- Covers the electronics on the hub of a crop-spraying drone. It comes off for service.
- Datum: centre of the hub's upper plate, on its top face; the nose is forward.
- The plate is twelve-sided, 272 mm wide, reaching 150 mm forward and 130 mm back. An 8 mm foam strip on its rim should be squeezed to about 5.5 mm.
- Four posts with M4 threads end 5.5 mm above the datum, 99 mm to each side and 57 mm forward and back.
- Six arm roots leave at 60° steps, the first straight to the side. Each is 58 mm wide, its top 3 mm below the datum.
- A camera 80 mm wide sticks out at the nose, its top 21 mm below the datum.
- Leads rise to 30 mm above the datum near the centre.
- Two units stand on the plate's centre line: a satellite receiver, 40 mm across and 12 mm high, 102 mm forward, and a radio, 34 mm wide, 28 mm long and 10 mm high, 86 mm back.
- Two 12 mm aerials stand 128 mm to each side, 116 mm back.
- Sun, pesticide, hosing down; 300 a year.

At 300 a year, a vacuum-formed cover needs only one raised tool. ASA stands sunlight, and 2 mm is stiff enough once the sheet is shaped.

The shoulder is flat where it rests on the posts and presses the foam strip. Above it a ridge rises up to 39 mm, which clears the leads and stiffens the top. It runs far enough forward and back to pass about 5 mm above the receiver and 10 mm above the radio, which are too tall for the shoulder. The skirt hangs 50.5 mm below the shoulder's top and leans out by 5° so that it leaves the tool; the upper edge is rounded at 7 mm, so the sheet doesn't thin at a sharp corner.

The openings are cut after forming. Each arm notch is 62 mm wide and 41 mm high, which leaves 2 mm beside the root and 1 mm above it. The camera notch is 84 x 24 mm, with 2 mm beside and above the camera. Four 4.5 mm holes take the M4 screws.

The model, in CadQuery:

```python
"""Canopy. Z 0 is the skirt's lower edge, 43 mm below the datum; the nose points to -Y."""

import math
import cadquery as cq

ARMS = range(6)
CLEAR = {3: 3.4, 4: 4.5, 5: 5.5, 6: 6.6, 8: 9}
POST_AT = [(x, y) for x in (99, -99) for y in (57, -57)]
CAMERA_Y = -158
CANOPY_FLATS = {-90: 156, -60: 151, -30: 147, 0: 142, 30: 138, 60: 140, 90: 136}  # direction of a flat and its distance; mirrored to the left
CANOPY_H = 50.5
CANOPY_WALL = 2
CANOPY_DRAFT = 5
CANOPY_CORNER = 26
CANOPY_EDGE = 7
RIDGE_ROWS = [(-144, 44, -4), (-122, 60, 10), (-80, 72, 25), (-30, 81, 36), (20, 85, 39), (55, 81, 35), (88, 68, 22), (110, 55, 8), (124, 46, -4)]  # y, half width, height
RIDGE_ARCH = [(0, 1), (0.35, 0.96), (0.66, 0.84), (0.84, 0.5), (1, 0)]
ARM_NOTCH, CAMERA_NOTCH = (62, 41), (84, 24)


def eased(rows, count):
    """Rows at even steps of their first column, on curves that never overshoot the given ones."""
    rates = [[(v - u) / (b[0] - a[0]) for u, v in zip(a, b)] for a, b in zip(rows, rows[1:])]
    slopes = [rates[0], *([2 * p * q / (p + q) if p * q > 0 else 0 for p, q in zip(a, b)] for a, b in zip(rates, rates[1:])), rates[-1]]
    out = []
    for i in range(count):
        x = rows[0][0] + (rows[-1][0] - rows[0][0]) * i / (count - 1)
        k = max(j for j in range(len(rows) - 1) if rows[j][0] <= x)
        h = rows[k + 1][0] - rows[k][0]
        t = (x - rows[k][0]) / h
        out.append([(1 + 2 * t) * (1 - t) ** 2 * a + t * (1 - t) ** 2 * h * p + t * t * (3 - 2 * t) * b + t * t * (t - 1) * h * q for a, b, p, q in zip(rows[k], rows[k + 1], slopes[k], slopes[k + 1])])
    return out


def hub_corners(inset):
    """The twelve corners of the hub, that far inside the canopy's shoulder."""
    flats = [(math.radians(a), CANOPY_FLATS[min(a, 180 - a)] - inset) for a in range(-90, 270, 30)]
    return [((p * math.sin(b) - q * math.sin(a)) / math.sin(b - a), (q * math.cos(a) - p * math.cos(b)) / math.sin(b - a)) for (a, p), (b, q) in zip(flats, flats[1:] + flats[:1])]


def hub_outline(inset, corner):
    corners = hub_corners(inset)
    return cq.Sketch().polygon(corners + corners[:1]).vertices().fillet(corner)


def ridge(wall):
    """The canopy's raised back, whose foot is buried in the shoulder."""
    rows, sections = eased(RIDGE_ROWS, 15), []
    for k, (y, half, height) in enumerate(rows):
        a, b = rows[max(k - 1, 0)], rows[min(k + 1, len(rows) - 1)]
        drop = wall * math.hypot(1, 1.2 * (b[2] - a[2]) / (b[0] - a[0]))
        side = [(u * (half + 6 - 0.55 * wall), y, CANOPY_H - 8 + v * (height + 8) - drop) for u, v in RIDGE_ARCH]
        arch = [cq.Vector(-x, y, z) for x, y, z in side[:0:-1]] + [cq.Vector(*p) for p in side]
        sections.append(cq.Wire.assembleEdges([cq.Edge.makeSpline(arch, parameters=list(range(len(arch)))), cq.Edge.makeLine(arch[-1], arch[0])]))
    return cq.Solid.makeLoft(sections)


def canopy_skin(wall, below=0):
    """The canopy as a solid; with its wall, the room under it."""
    spread = (CANOPY_H - wall + below) * math.tan(math.radians(CANOPY_DRAFT))
    inset = wall * (1 - math.tan(math.radians(CANOPY_DRAFT)))
    foot = hub_outline(inset - spread, CANOPY_CORNER - inset + spread)
    shoulder = hub_outline(inset, CANOPY_CORNER - inset)
    return (
        cq.Workplane("XY")
        .placeSketch(foot.moved(cq.Location((0, 0, -below))), shoulder.moved(cq.Location((0, 0, CANOPY_H - wall))))
        .loft(ruled=True)
        .edges(">Z")
        .fillet(CANOPY_EDGE - wall)
        .union(ridge(wall))
    )


arm_notches = cq.Workplane("XY").polarArray(CANOPY_FLATS[0], 0, 360, len(ARMS)).box(50, ARM_NOTCH[0], 2 * ARM_NOTCH[1])
camera_notch = cq.Workplane("XY", origin=(0, CAMERA_Y, 0)).box(CAMERA_NOTCH[0], 30, 2 * CAMERA_NOTCH[1])

result = (
    canopy_skin(0)
    .cut(canopy_skin(CANOPY_WALL, 1))
    .cut(arm_notches)
    .cut(camera_notch)
    .copyWorkplane(cq.Workplane("XY", origin=(0, 0, CANOPY_H)))
    .pushPoints(POST_AT)
    .hole(CLEAR[4], 2 * CANOPY_WALL)
)
```
